The web of a robot's vacuum gripper joins a central beam to two suction rails and carries the vacuum equipment. From the tool face (x) and the beam's middle (z), the beam is 104 mm high and ends at x = 600; the rails run from 490 to 930 at z = ±228, with cup stems 18 mm across at z = ±239 from x = 570 on; two suction plates, centred at x = 475, z = ±64, each need two M8 screws 240 mm apart and an air port. Two ejectors, a valve block, a bus node, an M18 × 1 sensor and an earth stud go on the other face. Half a 60 kg panel, 0.3 kN, may hang on one rail; weight is limited, and 120 are needed a year.

One flat plate can carry all of this, so the shape comes from a laser and costs no tooling.

The thickness is 8 mm in 6061-T6. The panel hangs on the cups, outside the rail screws at z = ±214; from the beam's edge to the cups, at z = ±239, is 187 mm. Over about 300 mm of width, 0.3 kN gives 17.5 N/mm². The same 8 mm holds the M18 × 1 sensor thread, the M8 earth thread and eight M4 threads for the equipment, so no nuts sit on the panel side.

The outer edge stops at 226 beside the rails, 4 mm short of the cup stems. Towards the tip the plate is cut back to x = 690 between two horns that follow the rails to 800, which saves weight. Sixteen 9 mm holes take the M8 screws of beam, rails and suction plates. Two 21 mm holes pass the air ports.

The surface stays bare, which 6061 stands well indoors and which lets the earth stud make contact.

The model, in build123d:

```python
"""Web plate."""

from dataclasses import dataclass
from build123d import *

PITCH = {3: 0.5, 4: 0.7, 5: 0.8, 6: 1, 8: 1.25, 10: 1.5, 12: 1.75, 16: 2, 20: 2.5, 24: 3}
CLEAR = {3: 3.4, 4: 4.5, 5: 5.5, 6: 6.6, 8: 9, 10: 11, 12: 13.5, 16: 17.5, 20: 22, 24: 25}
G14 = (13.16, 1.337)                                                          # ISO 228 pipe thread G1/4


@dataclass(frozen=True)
class Holes:
    """A pattern of holes in a face; the plane's z points out of the metal. A tapped hole has a pitch, and depth is its thread."""
    plane: Plane
    at: tuple
    d: float
    depth: float
    pitch: float = 0
    through: bool = False
    sink: tuple = (0, 0)              # counterbore: diameter, depth
    reamed: bool = False
    pointed: bool = False             # the drill's point is drawn, where it breaks out

    @property
    def drill(self):
        return round((self.d - self.pitch) * 20 + 0.1) / 20

    @property
    def drilled(self):
        return self.depth + (0 if self.through else 3 * self.pitch)

    @property
    def places(self):
        return [self.plane.location * Pos(u, v) for u, v in self.at]


def tapped(plane, at, m, depth, through=False, **more):
    return Holes(plane, tuple(at), m, depth, PITCH[m], through, **more)


def flipped(plane):
    return Plane(plane.origin, x_dir=plane.x_dir, z_dir=-plane.z_dir)


def spun(profile, plane=Plane.XY):
    """The solid that a closed (radius, height) outline sweeps about the plane's z."""
    points = [p for k, p in enumerate(profile) if p != profile[k - 1]]
    return Solid.revolve(Face(Wire.make_polygon([(r, 0, z) for r, z in points])), 360, Axis.Z).moved(plane.location)


def drill(*patterns):
    """Feature: hole patterns."""
    tools = []
    for h in patterns:
        rim, floor = h.sink[0] / 2 or h.d / 2, -h.sink[1]
        outline = [(0, 0), (rim, 0), (rim, floor), (h.d / 2, floor), (h.d / 2, -h.depth)]
        if h.drilled > h.depth:
            outline += [(h.drill / 2, -h.depth), (h.drill / 2, -h.drilled)]
        tool = spun(outline + [(0, -h.drilled - 0.3 * h.d * h.pointed)])
        tools += [tool.moved(place) for place in h.places]
    add(tools, mode=Mode.SUBTRACT)


def outline(points, radius=0.0):
    """A polygon with rounded corners, as a face; a third number in a point is that corner's own radius."""
    face = Face(Wire.make_polygon([p[:2] for p in points]))
    for p in points:
        if r := p[2] if len(p) > 2 else radius:
            face = face.fillet_2d(r, [face.vertices().sort_by_distance((p[0], p[1], 0))[0]])
    return face if face.normal_at().Z > 0 else -face


def pierced(face, *groups):
    """A flat blank with round holes, given as (diameter, centres)."""
    return face.make_holes([Wire.make_circle(d / 2, Plane((x, y, 0))) for d, centres in groups for x, y in centres])


def make_flat(blank, thickness, *holes):
    """A laser-cut plate, with the holes that are drilled afterwards."""
    with BuildPart() as plate:
        extrude(blank, amount=thickness, dir=(0, 0, 1))
        if holes:
            drill(*holes)
    return plate.part


def unit_holes(size):
    return ((size[0] / 2 - 8, 0), (8 - size[0] / 2, 0))


WEB_T = 8
RAIL_AT = 228
RAIL_SCREW_Z = -14
SUCTION_AT = ((475, 64), (475, -64))
SUCTION_THREADS = [tapped(flipped(Plane.XY), ((-120, 0), (120, 0)), 8, 20), Holes(flipped(Plane.XY), ((-95, 0),), G14[0], 26, G14[1], True)]
BEAM_SCREWS = [(x, z) for x in (120, 440, 560) for z in (32, -32)]
RAIL_SCREWS = (506, 538, 735)         # a key reaches them between the cups
EJECTOR, EJECTORS_AT = (140, 84, 50), ((150, -150), (246, -150))
VALVES, VALVES_AT = (130, 70, 60), (352, -160)
NODE, NODE_AT = (190, 40, 34), (245, 84)
SENSOR_AT, BOND_AT = (458, 200), (104, -66)
WEB_TOP = RAIL_AT - 2
WEB = [(84, 50, 10), (84, -258, 14), (440, -258, 20), (480, -WEB_TOP, 20), (800, -WEB_TOP, 8), (800, -196, 8), (735, -170, 30), (690, -100, 50),
       (690, 100, 50), (735, 170, 30), (800, 196, 8), (800, WEB_TOP, 8), (440, WEB_TOP, 14), (400, 112, 30), (140, 112, 14)]
WEB_FACE = Plane.XY.offset(WEB_T)
WEB_THREADS = [tapped(WEB_FACE, [(x + v, -z + u) for x, z in EJECTORS_AT for u, v in unit_holes(EJECTOR)] + [(VALVES_AT[0] + v, -VALVES_AT[1] + u) for u, v in unit_holes(VALVES)]
                      + [(NODE_AT[0] + u, -NODE_AT[1] + v) for u, v in unit_holes(NODE)], 4, WEB_T, True),
               Holes(WEB_FACE, ((SENSOR_AT[0], -SENSOR_AT[1]),), 18, WEB_T, 1, True), tapped(WEB_FACE, [(BOND_AT[0], -BOND_AT[1])], 8, WEB_T, True)]


def rail_rows(xs):
    return [(x, s * (RAIL_AT + RAIL_SCREW_Z)) for x in xs for s in (1, -1)]


def web_blank():
    """Its y is the gripper's -z."""
    face = outline([(x, -z, r) for x, z, r in WEB])
    screwed, ported = ([(x + u, z) for x, z in SUCTION_AT for u, _ in holes.at] for holes in SUCTION_THREADS)
    return pierced(face, (CLEAR[8], BEAM_SCREWS + rail_rows(RAIL_SCREWS) + screwed), (21, ported), (50, ((648, 140), (648, -140))))


result = make_flat(web_blank(), WEB_T, *WEB_THREADS)
```
